A robot joint's electronics need a lid that technicians can take off on site. Measure from the joint's axis and from the top face of the metal plate under the lid.

That plate has four M3 threads at 38 mm radius, at 35°, 135°, 225° and 325°, and two 2.3 mm locating holes at 12 mm radius, at 0° and 225°. Screw heads stand 3 mm above it at 31 mm radius, and a cable-tie head 3.5 mm near the middle.

The housing's rim is a slanted plane. It crosses the axis 20.6 mm below the datum and rises 20° toward 0°. The housing's outside radius is 49.3 mm at the low side and 48.1 mm at the high side, and the lid should continue it. A 1.5 mm foam gasket lies between them and seals best at 1 mm.

Expect steam, hot coffee, wet cloths and knocks. We need 4,500 a year.

4,500 a year and a shape that must follow a slanted rim call for injection moulding. PC-ABS takes knocks and hot splashes. The mould parts on the slanted rim itself.

The side wall continues the housing's slight barrel. Its taper, about 1° at the low side and more above, serves as draft. Walls and top are 2.2 mm. The top lies 6.4 mm above the plate, which leaves 4.2 mm inside for the 3.5 mm tie head. The outer edge is rounded 10 mm so that it wipes clean.

Four bosses stand on the metal plate, so the screws press on metal and not on the foam. They hold the rim 1 mm off the housing, which squeezes the gasket by a third. The screw wells are 6 mm wide over a 2 mm floor and sink an M3 head about 1 mm or more below the surface. Coffee that stands in a well can creep under a plain screw head and through the 3.4 mm hole to the electronics. The lid is therefore fitted with M3 sealing screws, which have a 5.5 mm head and carry a silicone O-ring in a groove under it. The ring is 1 mm thick, so its middle lies 2 mm from the screw's axis. With the screw hard against one side of its hole, the far edge of the hole is 1.9 mm from that axis, and the ring still lands on the floor all round. Two tapered pegs, about 2 mm thick, enter the plate's holes and find the lid's place before the screws go in.

The model, in CadQuery:

```python
"""Large cap. The joint's axis is z, and the top face of the metal plate lies at z = 118.6."""

import math
import cadquery as cq

CLEAR = {2: 2.4, 2.5: 2.9, 3: 3.4, 4: 4.5, 6: 6.6}
GAP = 3  # the housing starts this far above z = 0
BRAKE_L = 12
ENCODER_T = 4.5
PLATE_T = 6
POST_L = 8
SHORT_POST_L = 7
BOARD_T = 1.6
CABLE_PLATE_T = 3
CAP_WALL, CAP_GAP, CAP_FLOOR, CAP_WELL_R, CAP_BOSS_R = 2.2, 1, 2, 3, 4.3
PEG_D = 2
PEG_R = 12
PEG_ANGLES = (0, 225)


class LARGE:
    """The sizes of one joint module, with the levels that follow from them."""
    r, end_r, belly_z, length, crown = 49.5, 48, 60, 125, 10  # outside
    seam_z, slant = 98, 20
    cap_screw_r, cap_screws = 38, (35, 135, 225, 325)
    ring_z = 36
    stack, end_turns = 19, 5.5
    bearing_w = 7  # 6804

    stator_z = ring_z + 1
    stack_z = stator_z + end_turns
    bulkhead_z = stack_z + stack + end_turns + 1
    rear_bearing_z = bulkhead_z + 1
    brake_z = rear_bearing_z + bearing_w
    plate_z = brake_z + BRAKE_L + ENCODER_T + 0.5
    plate_top = plate_z + PLATE_T
    board_z = plate_top + POST_L
    cable_plate_z = board_z + BOARD_T + SHORT_POST_L


def tan(degrees):
    return math.tan(math.radians(degrees))


def polar(r, degrees):
    return r * math.cos(math.radians(degrees)), r * math.sin(math.radians(degrees))


def round_about(r, angles):
    return [polar(r, a) for a in angles]


def drum_r(s, z):
    """Radius of the slightly barrelled drum."""
    return s.r - (s.r - s.end_r) * ((z - s.belly_z) / (s.belly_z - GAP)) ** 2


def seam_plane(s, gap=0):
    """The slanted rim of a housing, or a plane that stands a gap off it; its x rises along the slant."""
    return cq.Plane(
        origin=(0, 0, s.seam_z + gap / math.cos(math.radians(s.slant))),
        xDir=(1, 0, tan(s.slant)),
        normal=(-tan(s.slant), 0, 1),
    )


def drum(s, wall=0, start=GAP):
    """The skin of housing and cap together, or the room inside it."""
    top = s.length - wall
    low, belly, high = [(drum_r(s, z) - wall, z) for z in (start, s.belly_z, top)]
    return (
        cq.Workplane("XZ")
        .moveTo(*low)
        .threePointArc(belly, high)
        .lineTo(0, top)
        .lineTo(0, start)
        .close()
        .revolve(360, (0, 0, 0), (0, 1, 0))
        .edges(">Z")
        .fillet(s.crown - wall)
        .rotate((0, 0, 0), (0, 0, 1), 180)
    )


def cap_boss_z(s):
    return s.cable_plate_z + CABLE_PLATE_T


def cap_skin(s):
    above = cq.Workplane(seam_plane(s, CAP_GAP)).rect(300, 300).extrude(100)
    return drum(s).intersect(above)


def cap_room(s):
    """The room under a cap, round its screw bosses."""
    boss = cq.Solid.makeCone(CAP_BOSS_R, CAP_BOSS_R + 0.2, 8, pnt=cq.Vector(0, 0, cap_boss_z(s)))
    bosses = cq.Workplane().pushPoints(round_about(s.cap_screw_r, s.cap_screws)).eachpoint(boss)
    room = drum(s, CAP_WALL).cut(bosses)
    room = (
        room.faces("%CONE")
        .edges()
        .filter(lambda e: e.geomType() != "LINE" and e.Center().z > cap_boss_z(s) + 0.5)
        .fillet(0.5)
    )

    peg = cq.Solid.makeCone(PEG_D / 2 - 0.1, PEG_D / 2 + 0.1, 8, pnt=cq.Vector(0, 0, s.cable_plate_z))
    pegs = cq.Workplane().pushPoints(round_about(PEG_R, PEG_ANGLES)).eachpoint(peg)
    room = room.cut(pegs)
    # the roots of the pegs
    return (
        room.faces("%CONE")
        .edges("%CIRCLE")
        .filter(lambda e: math.hypot(e.Center().x, e.Center().y) < PEG_R + PEG_D)
        .filter(lambda e: e.Center().z > s.cable_plate_z + 0.5)
        .fillet(0.5)
    )


def cap_wells(s):
    """The sunk screw holes of a cap; sealing screws press their O-rings on the flat floors."""
    floor = cap_boss_z(s) + CAP_FLOOR
    well = (
        cq.Workplane("XZ")
        .polyline([
            (0, cap_boss_z(s) - 1),
            (CLEAR[3] / 2, cap_boss_z(s) - 1),
            (CLEAR[3] / 2, floor),
            (CAP_WELL_R, floor),
            (CAP_WELL_R + 0.15, s.length + 1),
            (0, s.length + 1),
        ])
        .close()
        .revolve(360, (0, 0, 0), (0, 1, 0))
    )
    return cq.Workplane().pushPoints(round_about(s.cap_screw_r, s.cap_screws)).eachpoint(well.val())


s = LARGE

result = cap_skin(s).cut(cap_room(s)).cut(cap_wells(s))
```
